This is the moving part of a blow-off valve in an oil damper. It slides on a 9 mm sleeve and is pressed by a coil spring (9.5 mm inside, 13.5 mm outside, 170 N) onto three raised seats. The seats are 3.6 mm across, spaced evenly 6.7 mm from the axis, each round a 2.5 mm port. They surround a hub of 9 mm, level with them, on which the sleeve stands.

It must close all three ports together and lift squarely, by about 0.3 mm, when the oil pressure beats the spring. It must not sag between the seats. The tube round it has a 21 mm bore and needs a free path for oil. There is room for up to 1.5 mm of thickness. Production is 100,000 a year.

A valve that lifts as one piece has to be stiff, unlike a bending reed. Between neighbouring seats the disc spans 11.6 mm and carries a third of the spring load, 57 N. Treated as a beam 3.9 mm wide and 1 mm thick, it sees 57 × 11.6 / 8 = 82 N·mm, or about 126 MPa, and sags less than 0.02 mm. So 1 mm is enough.

The outside is 17 mm, level with the seats' outer edges, and leaves 2 mm all round to the tube. The bore is 9.2 mm: it slides on the sleeve with 0.1 mm all round and clears the hub, so the disc rests on the seats alone. Pushed fully to one side, it still covers every port.

Blanked from spring steel strip and tumbled, it stays flat and hard under the seats' hammering and has no burrs to hold it open.

The part in CadQuery (millimetres):

```python
"""Rebound disc."""

import cadquery as cq

DISC_D = 17
STIFF_T = 1
STIFF_BORE = 9.2

result = (
    cq.Workplane("XY")
    .circle(DISC_D / 2)
    .circle(STIFF_BORE / 2)
    .extrude(STIFF_T)
)
```
